The encoder at the back of a servo motor needs a cover that also carries its cable socket. Datum is the cover's joint face; the motor's axis is the centre.

The encoder is 48 mm across; its mounting feet reach 67.8 mm across, and their screws end 7 mm behind the datum. Its plug and a loop of wire reach 45.3 mm behind the datum. The motor's end has a pilot 70.6 mm across that enters by 3 mm, and a metal ring out to 75 mm for the cover to stop on. Outside the ring lies a gasket, squeezed to 0.8 mm, on a pad 83 mm square; the middle 55 mm of each side stands, and the corners beyond it are cut back to an 81.4 mm circle. Four M3 x 16 pan screws with 7 mm washers, 1.3 mm thick in all, go in from the rear on an 85 mm circle, at 31°, 121°, 211° and 301°, counted anticlockwise from the right-hand horizontal as seen from the motor.

The socket faces up, centred 20 mm behind the datum. Its flange is 39.5 mm square with four M3 screws on a 31 mm square, and its contacts hang 7.5 mm below the flange. Seven wires pass from it to the encoder. Expect coolant spray and knocks; IP65 applies. We build 20,000 a year.

A closed drum with a socket seat on its side is a natural die casting. I use A380, with the drum's core drawn forward and one slide drawn upward for the pocket under the socket.

The room inside is 46 mm deep, just past the wire loop. The drum is 75 mm across at its closed end and widens by 1° toward the joint, with side walls of about 3 mm. The closed end is 2.3 mm thick across its shallow dish. Its 71 mm bore centres on the pilot.

The seat is faced at 55 mm above the axis. The pocket below it is 11 mm deep, enough for the contacts, and a window leads the wires into the drum. The four socket threads are blind, in bosses at the pocket's corners.

One cover screw sits 21.9 mm beside the axis, almost under the seat's edge at 20.7 mm. The seat's flank is therefore cut back below 41.5 mm, which lets the washer and the driver in. The joint plate is 7 mm thick, so the M3 x 16 screws still reach about 7 mm into their threads.

The part in CadQuery (millimetres):

```python
"""Encoder cover. The joint face is z = 0, with +z toward the motor and +y up."""

import math
import cadquery as cq

COVER_L = 49
STOCK = 0.5  # on cast faces that are machined
DRAFT = 1
EDGE_R = 1
TIE_ANGLE = 31
CLEAR = {3: 3.4, 4: 4.5, 6: 6.6}
PITCH = {3: 0.5, 4: 0.7, 6: 1, 12: 1}
COVER_W, COVER_ARM_W, COVER_RECESS_D, COVER_PLATE_T = 83, 55, 81.4, 7
DRUM_D, DRUM_R, DISH_D, DISH_H = 75, 1.5, 65, 0.7
COVER_BORE, COVER_END_T = 71, 3
COVER_PCD = 85
COVER_FIN_L, COVER_FIN_T, COVER_FINS, COVER_PAD_W = 38, 2.5, (-26.2, -20.3, -14.2, 12), 16.6
COVER_FIN_R, COVER_FIN_ROOT_R = 0.9, 0.5
COVER_FIN_REACH = {0: 41.2, 180: 41.2, 270: 40.2}
SEAT_H, SEAT_L, SEAT_SHOULDER, SEAT_COVE_ANGLE, SEAT_COVE_R = 55, 40, 41.5, 50, 4
SEAT_FLOOR, WINDOW_W = 44, (-11.2, 16.2)
BLOCK_W = 41.4
POCKET_W = 34.5
POCKET_BOSS_D = 6.6
SOCKET_HOLES = 31
SOCKET_THREAD_L = 7


def polar(radius, angle):
    return radius * math.cos(math.radians(angle)), radius * math.sin(math.radians(angle))


def circle_of(pcd, count, angle=0):
    return [polar(pcd / 2, angle + 360 * k / count) for k in range(count)]


def corners(length, width):
    return [(a * length / 2, b * width / 2) for a, b in ((1, 1), (-1, 1), (-1, -1), (1, -1))]


def slope(angle):
    return math.tan(math.radians(angle))


COVER_HOLES = circle_of(COVER_PCD, 4, TIE_ANGLE)
SOCKET_SCREWS = corners(SOCKET_HOLES, SOCKET_HOLES)
SOCKET_BOSSES = corners(SOCKET_HOLES + POCKET_BOSS_D, SOCKET_HOLES + POCKET_BOSS_D)
BOSS_CORNERS = cq.selectors.BoxSelector(
    (-SOCKET_HOLES / 2, -SOCKET_HOLES / 2, -1), (SOCKET_HOLES / 2, SOCKET_HOLES / 2, 1)
)


def stepped_outline(width, arm, recess_d, edge_r):
    """A square with its corners cut back to a circle."""
    return (
        cq.Sketch()
        .rect(width, arm)
        .rect(arm, width)
        .circle(recess_d / 2)
        .clean()
        .vertices()
        .filter(lambda v: math.hypot(v.X, v.Y) > width / 2)
        .fillet(edge_r)
        .reset()
    )


def core(sketch, z, depth, draft, radius=0):
    """A drafted body from z down over depth (negative), with a round floor edge."""
    outline = sketch.reset().faces().val().outerWire()
    floor = outline.offset2D(depth * slope(draft), "intersection")[0]
    solid = cq.Solid.makeLoft(
        [outline.moved(cq.Location((0, 0, z))), floor.moved(cq.Location((0, 0, z + depth)))]
    )
    body = cq.Workplane(obj=solid)
    return body.faces("<Z").edges().fillet(radius) if radius else body


def drill_depth(size, length):
    """Full-diameter depth of the hole drilled for a blind thread."""
    return length + 1.6 * PITCH[size]


def tapped(size, length):
    """A blind tapped hole from z = 0 down."""
    r, deep = (size - PITCH[size]) / 2, drill_depth(size, length)
    return (
        cq.Workplane("XZ")
        .polyline([(0, 0), (size / 2, 0), (size / 2, -length), (r, -length), (r, -deep), (0, -deep - r / slope(59))])
        .close()
        .revolve(360, (0, 0, 0), (0, 1, 0))
    )


def socket_pocket():
    """The room under a square socket, between the bosses of its four screws."""
    return (
        cq.Sketch()
        .rect(POCKET_W, POCKET_W)
        .push(SOCKET_BOSSES)
        .rect(2 * POCKET_BOSS_D, 2 * POCKET_BOSS_D, mode="s")
        .reset()
        .vertices(BOSS_CORNERS)
        .fillet(POCKET_BOSS_D / 2)
        .reset()
        .vertices()
        .filter(lambda v: max(abs(v.X), abs(v.Y)) > POCKET_W / 2 - 0.01)
        .fillet(1.6)
        .reset()
    )


SEAT = cq.Plane(origin=(0, SEAT_H, -SEAT_L / 2), xDir=(0, 0, 1), normal=(0, 1, 0))


def cover_room():
    """The inside of the drum."""
    floor = COVER_END_T - COVER_L
    return (
        cq.Workplane("XZ")
        .polyline([
            (0, STOCK),
            (COVER_BORE / 2 + 0.8, STOCK),
            (COVER_BORE / 2, -0.6),
            (COVER_BORE / 2 + floor * slope(1.4), floor),
            (0, floor),
        ])
        .close()
        .revolve(360, (0, 0, 0), (0, 1, 0))
        .faces("<Z")
        .edges()
        .fillet(1.5)
    )


def seat_room():
    """The pocket under the encoder's socket, and its window into the drum."""
    window = (
        cq.Sketch()
        .push([(0, sum(WINDOW_W) / 2)])
        .rect(POCKET_W - 2, WINDOW_W[1] - WINDOW_W[0])
        .reset()
        .push(SOCKET_BOSSES)
        .rect(2 * POCKET_BOSS_D + 1.6, 2 * POCKET_BOSS_D + 1.6, mode="s")
        .reset()
        .vertices(BOSS_CORNERS)
        .fillet(POCKET_BOSS_D / 2)
        .reset()
    )
    room = core(socket_pocket(), 2, SEAT_FLOOR - SEAT_H - 2, 2.6, 0.6).union(
        core(window, SEAT_FLOOR - SEAT_H + 1, -18, 2.4)
    )
    return cq.Workplane(obj=room.val().moved(cq.Location(SEAT)))


def drum_radius(z, under=0.04):
    """Just under the drum's skin, where the blends of the fins and the seat begin."""
    return DRUM_D / 2 + (COVER_L + z) * slope(DRAFT) - under


def on_drum(v, z):
    """Whether v is a corner where something leaves the drum's circle."""
    return abs(math.hypot(v.X, v.Y) - drum_radius(z)) < 0.001 and abs(v.Y) > 0.001


def cover_casting():
    root = -COVER_PLATE_T

    # fins and pads, on both sides and below
    fins = cq.Sketch().circle(drum_radius(root))
    for side, reach in COVER_FIN_REACH.items():
        turn = cq.Location((0, 0, 0), (0, 0, 1), side)
        for y, width in [(y, COVER_FIN_T) for y in COVER_FINS] + [(0, COVER_PAD_W)]:
            fins = fins.push([turn * cq.Location((reach - 17 / 2, y, 0))]).rect(17, width).reset()
    fins = (
        fins.clean()
        .vertices()
        .filter(lambda v: math.hypot(v.X, v.Y) > drum_radius(root) + 1)
        .fillet(COVER_FIN_R)
        .reset()
        .vertices()
        .filter(lambda v: on_drum(v, root))
        .fillet(COVER_FIN_ROOT_R)
        .reset()
    )

    # the socket's seat, with a cove for the near screw
    half, top = BLOCK_W / 2, SEAT_H + 1.1
    seat = (
        cq.Sketch()
        .circle(drum_radius(STOCK))
        .polygon([
            (half, 0),
            (half, top),
            (-half, top),
            (-half, SEAT_SHOULDER),
            (SEAT_SHOULDER / slope(SEAT_COVE_ANGLE) - half, 0),
            (half, 0),
        ])
        .clean()
        .vertices()
        .filter(lambda v: on_drum(v, STOCK) and v.X < 0)
        .fillet(SEAT_COVE_R)
        .reset()
        .vertices()
        .filter(lambda v: on_drum(v, STOCK) and v.X > 0)
        .fillet(1.5)
        .reset()
        .vertices(cq.selectors.NearestToPointSelector((-half, SEAT_SHOULDER, 0)))
        .fillet(1.5)
        .reset()
    )

    drum = (
        cq.Sketch()
        .polygon([
            (0, 0),
            (drum_radius(0, 0), 0),
            (DRUM_D / 2, -COVER_L),
            (DISH_D / 2, -COVER_L),
            (DISH_D / 2 - 0.2, DISH_H - COVER_L),
            (0, DISH_H - COVER_L),
            (0, 0),
        ])
        .vertices()
        .filter(lambda v: 0.01 < v.X <= DISH_D / 2 + 0.01)
        .fillet(0.25)
        .reset()
        .vertices(cq.selectors.NearestToPointSelector((DRUM_D / 2, -COVER_L, 0)))
        .fillet(DRUM_R)
        .reset()
    )

    plate = stepped_outline(COVER_W + 0.2, COVER_ARM_W + 0.6, COVER_RECESS_D, 0.8 * EDGE_R)
    return (
        core(plate, STOCK, -COVER_PLATE_T - STOCK, 1.8 * DRAFT)
        .union(cq.Workplane("XZ").placeSketch(drum).revolve(360, (0, 0, 0), (0, 1, 0)))
        .union(core(fins, root, -COVER_FIN_L - root, DRAFT))
        .union(core(seat, STOCK, -SEAT_L - STOCK, DRAFT, 0.7))
        .cut(cover_room())
        .cut(seat_room())
    )


# the joint face and the seat are machined flat
machined = cq.Workplane("XY").box(200, 100 + SEAT_H, 100, centered=False).translate((-100, -100, -100))
tie_holes = cq.Workplane("XY").pushPoints(COVER_HOLES).circle(CLEAR[3] / 2).extrude(-COVER_PLATE_T - 1)
screw_hole = tapped(3, SOCKET_THREAD_L).val()
screw_holes = cq.Workplane(SEAT).pushPoints(SOCKET_SCREWS).eachpoint(lambda loc: screw_hole.moved(loc), True)

result = cover_casting().intersect(machined).cut(tie_holes).cut(screw_holes)
```
